This shell closes the left flank of a field robot between two corner shells, whose seams lie 201 mm ahead of and 216 mm behind the middle of the wheelbase. Measured from there (minus is ahead), from the centreline and from the ground, it rests on a shelf 234 mm high with M4 threads 201 mm out at -150, 0 and 150; is tied to the corners by M4 screws 207 out and 327 high; carries a foam strip that presses with 5 kPa, 207.5 to 215.5 out, at 341.5; and clears 200 mm tyres centred at ±178, 100 high. Trim panels screw to its face, 218 out, at (-139, 305), (8, 305), (159, 305), (183, 272) and (-172, 264), and 49 mm down a face tucked under 20 degrees from 183, at ±42; fuses behind it, round (0, 267), must be reachable once the upper panel is off, whose 6 mm wide gasket seals on the face round the opening, it meets rain and mud, and 50 are needed a year.

The wall carries almost nothing: the foam, at 5 kPa over 8 x 416 mm, presses with 17 N. What it needs is many features in one skin, and at 50 a year I print it in PA12 and paint it.

The skin is 3 mm thick. A 4 mm ledge lies on the shelf, and 4 mm end ribs take the tie screws. Two 2.5 mm ribs stiffen the face. The arches are lined 20 mm deep, and their throat, 108 mm in radius, leaves 8 mm round the tyre.

On top, a flange carries the foam's full width, with a 2 mm lip behind it. A window of 190 x 48 mm gives access to the fuses. Seven bosses, 10 mm across, take heat-set M4 inserts for the trim. A 0.8 mm groove follows the crease.

At 416 mm the wall is longer than our printer's room, so it lies turned by 30 degrees.

The model, in CadQuery:

```python
"""Side wall left."""

from math import cos, radians, sin, tan
import cadquery as cq

WHEELBASE = 356
TYRE_R = 100
HALF_W = 218
SILL_Z = 121
CREASE_Z = 183
SEAM_Z = 341.5
SILL_TILT = 20
SEAMS_Y, SEAM, WALL = (-201, 216), 0.6, 3
ARCH_R, ARCH_THROAT_R, ARCH_DEPTH = 124, 108, 20
SIDE_PANEL_SCREWS = [(-139, 305), (8, 305), (159, 305), (183, 272), (-172, 264)]
TONGUE_SCREWS = [(-42, -49), (42, -49)]
LINE_DEPTH = 0.8
FUSE_WINDOW, FUSE_WINDOW_Z = (190, 48, 6), 267  # behind each side panel
LID_HALF_W = 219.5
LID_GASKET = (4, 12)
LIP = (LID_GASKET[1], 13.5)
LIP_H = 2
SHELF_Z = 234
LEDGE_X = 192
LEDGE_T = 4
LEDGE_SCREW_X = 201
LEDGE_SCREW_Y = (-150, 0, 150)
TIE_X = 207
TIE_Z = 327
CLEAR = {4: 4.5}
SIDE = cq.Plane(origin=(HALF_W, 0, 0), xDir=(0, 1, 0), normal=(1, 0, 0))
SILL = cq.Plane(
    origin=(HALF_W, 0, CREASE_Z),
    xDir=(0, 1, 0),
    normal=(cos(radians(SILL_TILT)), 0, -sin(radians(SILL_TILT))),
)
FRONT_Y, REAR_Y = SEAMS_Y[0] + SEAM / 2, SEAMS_Y[1] - SEAM / 2
PRINT_TURN = 30  # a side wall is longer than the printer's room, and lies slantwise in it


def block(xs, ys, zs):
    size = (xs[1] - xs[0], ys[1] - ys[0], zs[1] - zs[0])
    return cq.Workplane("XY", origin=(xs[0], ys[0], zs[0])).box(*size, centered=False)


def along(points):
    """An XZ section, run from seam to seam."""
    return cq.Workplane("XZ", origin=(0, REAR_Y, 0)).polyline(points).close().extrude(REAR_Y - FRONT_Y)


def arches(grow):
    return (
        cq.Workplane("XY", origin=(HALF_W, WHEELBASE / 2, TYRE_R))
        .polyline([(-ARCH_DEPTH, 0), (0, 0), (0, ARCH_R + grow), (-ARCH_DEPTH, ARCH_THROAT_R + grow)])
        .close()
        .revolve(360, (0, 0), (1, 0))
        .mirror("XZ", union=True)
    )


def insert_bosses(plane, points, d, wall=WALL):
    """Bosses behind a printed wall for heat-set inserts."""
    return (
        cq.Workplane(plane)
        .workplane(offset=-wall / 2)
        .pushPoints(points)
        .circle(d + 1)
        .extrude(-(d + 5.5 - wall / 2))
    )


def insert_holes(plane, points, d):
    return cq.Workplane(plane).pushPoints(points).circle((d + 1) / 2).extrude(-(d + 4))


# The wall, with the ledge that lies on the tub, and the lid's seat
sill_x = HALF_W - (CREASE_Z - SILL_Z) * tan(radians(SILL_TILT))
inner_x = HALF_W - WALL
lip_x = [LID_HALF_W - inset for inset in LIP]
piece = along([
    (sill_x, SILL_Z),
    (HALF_W, CREASE_Z),
    (HALF_W, SEAM_Z),
    (lip_x[0], SEAM_Z),
    (lip_x[0], SEAM_Z + LIP_H),
    (lip_x[1], SEAM_Z + LIP_H),
    (lip_x[1], SEAM_Z - WALL),
    (inner_x, SEAM_Z - WALL),
    (inner_x, SHELF_Z + LEDGE_T),
    (LEDGE_X, SHELF_Z + LEDGE_T),
    (LEDGE_X, SHELF_Z),
    (inner_x, SHELF_Z),
    (inner_x, CREASE_Z + WALL * tan(radians(SILL_TILT / 2))),
    (sill_x - WALL / cos(radians(SILL_TILT)), SILL_Z),
])

# Wheel arches
skin = along([
    (LEDGE_X, SILL_Z),
    (sill_x, SILL_Z),
    (HALF_W, CREASE_Z),
    (HALF_W, SEAM_Z),
    (LEDGE_X, SEAM_Z),
])
throats = (
    cq.Workplane(SIDE)
    .pushPoints([(-WHEELBASE / 2, TYRE_R), (WHEELBASE / 2, TYRE_R)])
    .circle(ARCH_THROAT_R)
    .extrude(-3 * ARCH_DEPTH)
)
piece = piece.union(skin.intersect(arches(WALL + 1))).cut(arches(0)).cut(throats)

# a seam runs along the crease, and into the arches
line_z = (CREASE_Z + 1, CREASE_Z + 1 + LINE_DEPTH)
piece = piece.cut(block((HALF_W - LINE_DEPTH, HALF_W + 1), SEAMS_Y, line_z).union(
    block((0, HALF_W + 1), SEAMS_Y, line_z).intersect(arches(LINE_DEPTH))
))

fuse_window = (
    cq.Workplane("YZ", origin=(HALF_W, 0, FUSE_WINDOW_Z))
    .rect(FUSE_WINDOW[0], FUSE_WINDOW[1])
    .extrude(-WALL)
    .edges("|X")
    .fillet(FUSE_WINDOW[2])
)
piece = piece.cut(fuse_window)

# end ribs
rib_z = (SHELF_Z + 1, SEAM_Z - 1)
piece = piece.union(block((TIE_X - 6, HALF_W - 1), (FRONT_Y, FRONT_Y + LEDGE_T), rib_z))
piece = piece.union(block((TIE_X - 6, HALF_W - 1), (REAR_Y - LEDGE_T, REAR_Y), rib_z))
for y in (-100, 100):
    piece = piece.union(block((HALF_W - 12, HALF_W - 1), (y - 1.25, y + 1.25), rib_z))

# Spacers and screw holes at the ties
for y, s in ((FRONT_Y, 1), (REAR_Y, -1)):
    spacer = cq.Workplane("XZ", origin=(TIE_X, y, TIE_Z)).circle(5).extrude(s * SEAM)
    hole = (
        cq.Workplane("XZ", origin=(TIE_X, y + s * LEDGE_T, TIE_Z))
        .circle(CLEAR[4] / 2)
        .extrude(s * (SEAM + LEDGE_T))
    )
    piece = piece.union(spacer).cut(hole)

for plane, screws in ((SIDE, SIDE_PANEL_SCREWS), (SILL, TONGUE_SCREWS)):
    piece = piece.union(insert_bosses(plane, screws, 4)).cut(insert_holes(plane, screws, 4))

ledge_holes = (
    cq.Workplane("XY", origin=(0, 0, SHELF_Z))
    .pushPoints([(LEDGE_SCREW_X, y) for y in LEDGE_SCREW_Y])
    .circle(CLEAR[4] / 2)
    .extrude(LEDGE_T)
)
piece = piece.cut(ledge_holes)

result = piece.rotate((0, 0, 0), (0, 0, 1), PRINT_TURN)
```
